On the 3.994 mm stainless 420 shaft of a small motor, two ball bearings must be held 8.8 mm apart by their inner rings, which are bonded to the shaft; this part sets that distance, and with it the height of an 8 N/mm preload spring, and takes the push when the rotor is assembled. Measured from the rear ring's face, the rear inner ring is 5 mm outside and the front one 6.4 mm, with shields beyond that must not be touched; the spring, 6.5 mm inside, fills the first 1.5 mm, and from there on a fixed bore of 6 mm surrounds the part. It turns at up to 10,000 rpm on a rotor already balanced to 0.07 g·mm, warms by some 60 K with the shaft, and is needed 20,000 times a year.

Length matters most here. The sleeve is 8.8 mm long, and facing it within 0.02 mm shifts the preload by only 8 × 0.02 = 0.16 N.

I turn it from stainless 420, the shaft's own steel. Both then grow alike, and warming puts no load on the bonded rings; an aluminium sleeve would push them apart.

It goes on after balancing, so it must run true. The bore is reamed to 4.03 mm, which lets it sit about 0.018 mm off centre. At about 0.7 g that adds 0.012 g·mm, a sixth of the allowance.

The outside is 5.4 mm, leaving 0.3 mm all round in the 6 mm bore. Chamfers of 0.2 mm bring both ends down to 5 mm, so that each bears on the inner ring and stays off the shield.

The model, in CadQuery:

```python
"""Bearing spacer. Its ends are no wider than the rear inner ring."""

import cadquery as cq

FACE_Z = 21  # mounting face
BOSS_H = 1.5
RIM_Z = FACE_Z + BOSS_H
FRONT_BEARING = dict(outside=12, width=4, inner=6.4, face=10.2, ball=2, balls=7, slits=7)  # 604ZZ
REAR_BEARING = dict(outside=8, width=3, inner=5, face=7.1, ball=1.2, balls=9, slits=0)  # MR84ZZ
FRONT_SUNK = 0.5  # under the boss's rim
FRONT_Z = RIM_Z - FRONT_SUNK - FRONT_BEARING["width"]
REAR_Z = 6.2  # under the rotor's centre of mass
WAVE_Z = REAR_Z + REAR_BEARING["width"]
SPACER_D = 5.4  # between the inner rings: it stops the rotor at the spring's working height
SPACER_BORE = 4.03  # reamed, so that it runs true on the balanced rotor
SPACER_LENGTH = FRONT_Z - WAVE_Z

spacer = (
    cq.Workplane("XY")
    .circle(SPACER_D / 2)
    .extrude(SPACER_LENGTH)
    .edges("%CIRCLE")
    .chamfer((SPACER_D - REAR_BEARING["inner"]) / 2)
    .faces(">Z")
    .workplane()
    .hole(SPACER_BORE)
)

result = spacer
```
